A small steel shaft turns a moulded acetal belt wheel in a window robot, and this piece carries the torque from one to the other: 0.6 N m at the peak, in both directions, in damp air. The shaft is 3.97 mm across with one flat 1.5 mm from its axis; the wheel can receive the piece in a boss 12.5 mm across, up to 9 mm deep from its end face, and nothing may stand out beyond that face. Acetal creeps if pressed hard for long. Production is 100,000 a year.

On the shaft's single flat, 0.6 N m would press acetal with about 118 MPa over 9 mm of length, which it can't take. A metal hub takes that pressure, and a larger shape hands the torque on.

A hexagon 7.5 mm across flats and 9 mm long does so at about 7 MPa if its whole length bears. It still leaves about 1.9 mm of wheel boss outside its corners.

The section is the same from end to end, so powder pressing forms hexagon and flatted bore in one level with no machining. Stainless powder suits the damp. The bore is 0.04 mm larger all round than the shaft and slides on. The thinnest wall is 1.7 mm.

The part in CadQuery (millimetres):

```python
"""Wheel hub."""

import math

import cadquery as cq

WHEEL_HUB_AF, WHEEL_HUB_L = 7.5, 9
SHAFT_D = 3.97
SHAFT_FLAT = 1.5


def shaft_section(more):
    """The drive shaft, whose flat looks along +y."""
    radius = SHAFT_D / 2 + more
    flat = SHAFT_FLAT + max(more, 0)
    half = math.sqrt(radius**2 - flat**2)
    return (
        cq.Workplane("XY")
        .moveTo(-half, flat)
        .lineTo(half, flat)
        .threePointArc((0, -radius), (-half, flat))
        .close()
    )


hub = (
    cq.Workplane("XY")
    .polygon(6, WHEEL_HUB_AF / math.cos(math.pi / 6))
    .extrude(WHEEL_HUB_L)
    .cut(shaft_section(0.04).extrude(WHEEL_HUB_L))
)

result = hub
```
